This housing holds an emergency stop button on an exoskeleton's chest plate and covers the plugs behind it. Datum: midway between two M3 threads at x = ±26 in the plate's rear face; y is up, z is back toward the wearer.

The plate ends at y = 40. A fixed 20 mm handlebar runs along x at y = 36, z = 14; its clamps begin at x = ±21, from y = 16 upward. The plug window is 32 x 30 mm, centred at y = -22. Two supply leads leave downward through a rubber bush that fits a 22 x 29 mm notch in a 2.5 mm wall, open at the plate.

The button needs a 16 mm panel hole, has a 20 mm ring nut 4 mm high, and is struck by a palm from above, clear of the bar. Stay within 60 mm of the plate. Two a year, indoors.

The bar is already in place, so the housing has to go on over it from behind. A 20.6 mm slot through both sides, open at the plate, lets it do that. The clamps leave 42 mm between them; the body is 40 wide.

It is 104 high and 50 deep with 2.5 mm walls, and its two upright rear edges are rounded to R12 because they face the wearer. The top and bottom rear edges face him too, and left square they would dig into his chest. They are rounded to R3, which runs on along the sides and leaves 2.3 mm of wall at the corner; R12 would break through there, as the hollow's corner is square. The top lies at y = 52, 6 mm above the bar, so the button's head is free. The button's hole is at z = 35: there the ring nut passes the bar by 1 mm and the rear wall by 2.5.

Two ears, 4 mm thick, take the M3 screws below the clamps. A short front wall closes the part above the bar. The bottom is notched for the bush. PA12 powder printing makes this hollow shape in one piece without a tool.

CAD program (build123d, mm):

```python
"""Stop housing. Its back is round toward the wearer. The button stands on its top, and it goes on over the handlebar."""

from build123d import *

CLEAR = {2: 2.4, 2.5: 2.9, 3: 3.4, 4: 4.5, 5: 5.5, 6: 6.6}
BRIDGE_TOP = 138
BAR_D = 20
BAR_Y = 134
BAR_BACK = 14
BOX_WALL = 2.5
STOP_BOX_W, STOP_BOX_H, STOP_BOX_D, STOP_BOX_R = 40, 104, 50, 12
STOP_BOX_Y, STOP_BOX_EAR, STOP_EAR_T = 98, 26, 4
STOP_BOX_EDGE_R = 3                            # top and bottom; the hollow's corner is square there
STOP_BUTTON_D, STOP_BUTTON_BACK = 16, 35       # 16 mm panel hole, IEC 60947-5-1; the head stands free above box and handlebar
GRIP_W = 22
GRIP_H = 29


def discs(points, d, z=0):
    with BuildSketch(Plane.XY.offset(z)) as sketch:
        with Locations(*points):
            Circle(d / 2)
    return sketch.sketch


def fields(points, w, h, r=0, z=0):
    with BuildSketch(Plane.XY.offset(z)) as sketch:
        with Locations(*points):
            RectangleRounded(w, h, r) if r else Rectangle(w, h)
    return sketch.sketch


CUT = Mode.SUBTRACT
STOP_BOX_SCREWS = [(x, STOP_BOX_Y) for x in (-STOP_BOX_EAR, STOP_BOX_EAR)]

with BuildPart() as housing:
    extrude(fields([(0, 0)], STOP_BOX_W, STOP_BOX_H), STOP_BOX_D)
    fillet(housing.edges().group_by(Axis.Z)[-1].filter_by(Axis.Y), STOP_BOX_R)
    extrude(fields([(0, 0)], 2 * STOP_BOX_EAR + 10, 12, 4), STOP_EAR_T)
    with BuildSketch(Plane.XZ):
        RectangleRounded(STOP_BOX_W - 2 * BOX_WALL, 2 * (STOP_BOX_D - BOX_WALL), STOP_BOX_R - BOX_WALL)
    extrude(amount=STOP_BOX_H / 2 - BOX_WALL, both=True, mode=CUT)
    above_bridge = STOP_BOX_Y + STOP_BOX_H / 2 - BRIDGE_TOP
    extrude(fields([(0, (STOP_BOX_H - above_bridge) / 2)], STOP_BOX_W, above_bridge), BOX_WALL)
    fillet(housing.edges().group_by(Axis.Z)[-1].filter_by(Axis.X), STOP_BOX_EDGE_R)     # runs on along the sides
    with BuildSketch(Plane.YZ):
        with Locations((BAR_Y - STOP_BOX_Y, 0)):
            SlotCenterToCenter(2 * BAR_BACK, BAR_D + 0.6, rotation=90)
    extrude(amount=STOP_BOX_W, both=True, mode=CUT)
    with BuildSketch(Plane.XZ):
        with Locations((0, STOP_BUTTON_BACK)):
            Circle(STOP_BUTTON_D / 2 + 0.1)
    extrude(amount=-STOP_BOX_H, mode=CUT)
    extrude(discs([(x, 0) for x, _ in STOP_BOX_SCREWS], CLEAR[3]), STOP_EAR_T, mode=CUT)
    extrude(fields([(0, -STOP_BOX_H / 2)], GRIP_W, 3 * BOX_WALL), GRIP_H, mode=CUT)

result = housing.part
```
